The bed of a compact CNC mill carries the moving table's guides and drive, and a fixed portal. Datum: machine centre line, cabin front, top of the 1 mm shims on the stand's pads.
- Stand: M12 screws from below at x ±132, y 398 and 948.
- Two size 20 rails, 760 mm long, centred on y 630 at x ±120; seats at z 141, level within 0.01 mm.
- Screw axis at x 0, z 135. Its 64 mm wide housing (y 887 to 959) and end block (y 345 to 361) stand at z 103; a 60 mm square motor follows to y 1,057.
- Portal feet: x ±302 to ±360, y 798 to 958, z 143; M12 from below at x ±331, y 823, 878 and 933; 10 mm dowels at x ±331, y 850.
- Way cover, on the rail pads: M5 at x ±120, y 219 and 1,105. Deck trays, at z 127: M5 at x ±182, y 260, 620 and 1,060. Energy chain's end, on the right tray: M4 at x 219 and 233, y 798.
- Loads: 86 kg moving, 2,150 N thrust, about 190 kg on the feet.
- Ahead of y 640, chips must fall past x ±205.
- A wall stands at y 1,141.
- 300 a year.

Rails, screw and portal must keep their places to hundredths, so I want one stiff, well-damped piece. Grey iron, sand-cast and stress-relieved, gives that, and 300 a year carries the pattern.

The plan is 400 mm wide in front, where chips fall past, and widens to 728 mm behind to take the portal's feet. The deck is 23 mm thick, with ribs below that are 16 mm at their open edges. Under the screw's channel 28 mm of iron remains. Outer walls have 1.5 degrees of draft.

Two thicker cross ribs lie over the stand's screws and stand 5 mm proud, so only they need facing underneath. Rail and portal pads stand 16 mm above the deck, which keeps the ground areas small. Each rail lies in a groove 20.1 mm wide and 2 mm deep. A machined register 64.1 mm wide lines up both ends of the drive.

The rear end is left as cast, and a sand casting 936 mm long can come out 2 to 3 mm off. At y 1,140 it would be 1 mm from the wall and could foul it, so it ends at y 1,136. That leaves 5 mm, and still 2 mm if the casting is 3 mm too long there. The last pockets end at y 1,116, so the rear wall is as thick as the walls beside them.

CAD program (CadQuery, mm):

```python
"""Bed. The origin is on the floor, so every z is 690 more than in the brief."""

import math
import cadquery as cq


def grid(xs, ys):
    """Every point with one of these x and y."""
    return [(x, y) for x in xs for y in ys]


def pair(half, middle=0):
    return (middle - half, middle + half)


def row(count, pitch, middle=0):
    return [middle + (k - (count - 1) / 2) * pitch for k in range(count)]


PITCH = {4: 0.7, 5: 0.8, 6: 1, 12: 1.75}
TAP_DRILL = {4: 3.3, 5: 4.2, 6: 5, 12: 10.2}
CLEARANCE = {12: 13.5}
COUNTERBORE = {12: 20}
LEG_Z = (62, 677)
PLATE = 12
BEARER_X = 190
RAIL_PITCH = 60
BLOCK_SIZE = (77.5, 44, 30)
RAIL_GROOVE, RAIL_SINK = 20.1, 2
Y_RAIL_HOLES = 13
SEAT_HEIGHT = 38
REGISTER = 64.1
REGISTER_DEPTH = 4
HOUSING_SCREWS = (22, 48)
DRIVE_SCREW_X = 25
END_BLOCK = 16
NUT_HOUSING = (36, 56)
BUFFER = 22
Y_RANGE = (-134, 306)
Y_TRAVEL = Y_RANGE[1] - Y_RANGE[0]
OVERRUN = 3  # from each limit to its buffers
BED_FOOT, SHIM = 5, 1  # how far the two bearing ribs stand out below; the shims are peeled until all four pads bear
BED_LOW, BED_PARTING, BED_DECK, BED_TOP, BED_PADS = LEG_Z[1] + PLATE + SHIM, 796, 794, 817, 833
BED_PLAN = [(200, 200, 20), (200, 640, 30), (364, 740, 30), (364, 1136, 20)]  # the rear end stays as cast, 5 mm from the wall
DRAFT = 1.5
CAST_CHANNEL = 88
CLAMP_HOLE = 9
BED_CLAMPS = grid(pair(160), (300,)) + grid(pair(270), (1040,))  # hold the casting while it is machined
Y_RAIL_X, Y_RAIL_MIDDLE, RAIL_PAD = 120, 630, 40
Y_SEAT = BED_PADS - RAIL_SINK
Y_FLOOR = Y_SEAT - SEAT_HEIGHT
BED_BOLTS = grid(pair(132), (398, 948))
PORTAL_BOLTS, PORTAL_DOWELS = grid(pair(331), (823, 878, 933)), grid(pair(331), (850,))
PORTAL_BOLT_SINK = 45
PORTAL_LEG = (302, 360)
PORTAL_REAR = 958
WORK_FRONT, WORK_SIZE = 308, (500, 400)
WORK_Y = WORK_FRONT + WORK_SIZE[1] / 2
SADDLE_Y = WORK_Y + 30
WAY_COVER_Y = (234, 1090)
WAY_COVER_SCREWS = grid(pair(Y_RAIL_X), (WAY_COVER_Y[0] - 15, WAY_COVER_Y[1] + 15))
TRAY_SCREWS = grid(pair(182), (260, 620, 1060))
SPINDLE_Y = 610
SLIDE_FACE = SPINDLE_Y + 45
SLIDE_THICK = 20
Z_SEAT = SLIDE_FACE + SLIDE_THICK + BLOCK_SIZE[2]
Z_FLOOR = Z_SEAT + SEAT_HEIGHT
CARRIAGE_BACK = Z_FLOOR + 20
X_SEAT = CARRIAGE_BACK + BLOCK_SIZE[2]
PORTAL_FRONT = X_SEAT + 5
Y_CHAIN_X = 226
CHAIN_SCREWS = grid(pair(7, Y_CHAIN_X), (798,))
REACH = OVERRUN + BUFFER + NUT_HOUSING[0] / 2
Y_DRIVE = SADDLE_Y + Y_RANGE[1] + REACH
Y_END = Y_DRIVE - 2 * REACH - Y_TRAVEL  # the end block's inner face
RAIL_SCREWS = grid(pair(Y_RAIL_X), row(Y_RAIL_HOLES, RAIL_PITCH, Y_RAIL_MIDDLE))
DRIVE_SCREWS = grid(pair(DRIVE_SCREW_X), [Y_DRIVE + u for u in HOUSING_SCREWS] + [Y_END - END_BLOCK / 2])


def outline(corners):
    """A closed line through corners (x, y, radius)."""
    points, spans = [cq.Vector(x, y) for x, y, _ in corners], []
    for k, (_, _, radius) in enumerate(corners):
        here = points[k]
        before = (points[k - 1] - here).normalized()
        after = (points[(k + 1) % len(points)] - here).normalized()
        half = before.getAngle(after) / 2
        run, rise = radius / math.tan(half), radius / math.sin(half) - radius
        spans.append((here + before * run, here + (before + after).normalized() * rise, here + after * run))
    line = cq.Workplane("XY").moveTo(spans[-1][2].x, spans[-1][2].y)
    for start, middle, end in spans:
        line = line.lineTo(start.x, start.y).threePointArc(middle, end)
    return line.close()


def rectangle(us, vs, radius):
    return [(us[0], vs[0], radius), (us[1], vs[0], radius), (us[1], vs[1], radius), (us[0], vs[1], radius)]


def symmetric(right_half):
    return [*right_half, *[(-x, y, radius) for x, y, radius in reversed(right_half)]]


def prism(span, corners):
    return outline(corners).extrude(span[1] - span[0]).translate((0, 0, span[0]))


def drafted(span, corners, draft=DRAFT):
    """A prism with a foundry's draft: it narrows from the first end of its span to the second."""
    solid = outline(corners).extrude(abs(span[1] - span[0]), taper=draft)
    if span[1] < span[0]:
        solid = solid.mirror("XY")
    return solid.translate((0, 0, span[0]))


def cast_pocket(span, corners, radius=6):
    """A pocket from its mouth to its floor, with draft and a rounded floor."""
    return drafted(span, corners, 2).faces(">Z" if span[1] > span[0] else "<Z").edges().fillet(radius)


def holes(points, level, diameter, depth):
    """Holes from a level, upwards where the depth is positive and downwards where it is negative."""
    return cq.Workplane("XY", origin=(0, 0, level)).pushPoints(points).circle(diameter / 2).extrude(depth)


def tapped(points, level, size, depth):
    """Blind threads, with the tap drill's hole three pitches deeper."""
    deeper = depth + math.copysign(math.ceil(3 * PITCH[size]), depth)
    return holes(points, level, size, depth).union(holes(points, level, TAP_DRILL[size], deeper))


def counterbored(points, level, size, sink, depth):
    return holes(points, level, COUNTERBORE[size], sink).union(holes(points, level, CLEARANCE[size], depth))


rim, rear = BED_LOW + BED_FOOT - 1, BED_PLAN[-1][1]
bays = [(220, 382), (414, 562), (578, 752), (768, 932), (964, 1116)]
pads = [
    rectangle(pair(RAIL_PAD / 2, Y_RAIL_X), (206, 1120), 8),
    rectangle((PORTAL_LEG[0] - 6, PORTAL_LEG[1] + 1), (PORTAL_FRONT - 6, PORTAL_REAR + 6), 8),
]
pockets = [
    *[rectangle((68, 180), bay, 14) for bay in bays[:2] + bays[3:]],
    rectangle((196, 304), bays[3], 14),
    rectangle((196, 344), bays[4], 14),
    [(68, 578, 14), (180, 578, 14), (180, 652, 14), (296, 722, 14), (296, 752, 14), (68, 752, 14)],
]

# The casting
bed = drafted((BED_PARTING, BED_TOP), symmetric(BED_PLAN))
bed = bed.union(drafted((BED_PARTING, BED_LOW + BED_FOOT), symmetric(BED_PLAN)))
for _, y in BED_BOLTS[:2]:
    bed = bed.union(drafted((BED_LOW + BED_FOOT, BED_LOW), rectangle(pair(BEARER_X), pair(14, y), 8), 3))
for pad in pads:
    right = drafted((BED_TOP, BED_PADS), pad, 3)
    bed = bed.union(right).union(right.mirror("YZ"))

# Rounds the inside corners where pads rise from the top
top = bed.faces("|Z").filter(lambda face: abs(face.Center().z - BED_TOP) < 0.01).vals()
bed = bed.newObject([edge for face in top for wire in face.innerWires() for edge in wire.Edges()]).fillet(2)

bed = bed.cut(cast_pocket((BED_PADS, Y_FLOOR + REGISTER_DEPTH), rectangle(pair(CAST_CHANNEL / 2), (305, rear + 30), 14)))
for bay in bays:
    bed = bed.cut(cast_pocket((rim, Y_FLOOR - 28), rectangle(pair(52), bay, 14)))
for pocket in pockets:
    right = cast_pocket((rim, BED_DECK), pocket)
    bed = bed.cut(right).cut(right.mirror("YZ"))

# The machining
Y_GROOVE = pair(Y_RAIL_HOLES * RAIL_PITCH / 2, Y_RAIL_MIDDLE)
Y_REGISTER = (325, 1075)

bed = bed.cut(prism((Y_FLOOR, Y_FLOOR + 10), rectangle(pair(REGISTER / 2), Y_REGISTER, 10)))
for x in pair(Y_RAIL_X):
    bed = bed.cut(prism((Y_SEAT, BED_PADS), rectangle(pair(RAIL_GROOVE / 2, x), Y_GROOVE, 7)))
bed = (
    bed.cut(tapped(RAIL_SCREWS, Y_SEAT, 5, -13))
    .cut(tapped(DRIVE_SCREWS, Y_FLOOR, 6, -14))
    .cut(tapped(WAY_COVER_SCREWS, BED_PADS, 5, -10))
    .cut(tapped(TRAY_SCREWS, BED_TOP, 5, -10))
    .cut(tapped(CHAIN_SCREWS, BED_TOP, 4, -8))
    .cut(holes(PORTAL_DOWELS, BED_PADS, 10, -20))
    .cut(holes(BED_CLAMPS, BED_TOP, CLAMP_HOLE, -(BED_TOP - BED_DECK + 1)))
    .cut(counterbored(PORTAL_BOLTS, BED_LOW, 12, PORTAL_BOLT_SINK, BED_PADS - BED_LOW))
    .cut(tapped(BED_BOLTS, BED_LOW, 12, 22))
)

result = bed
```
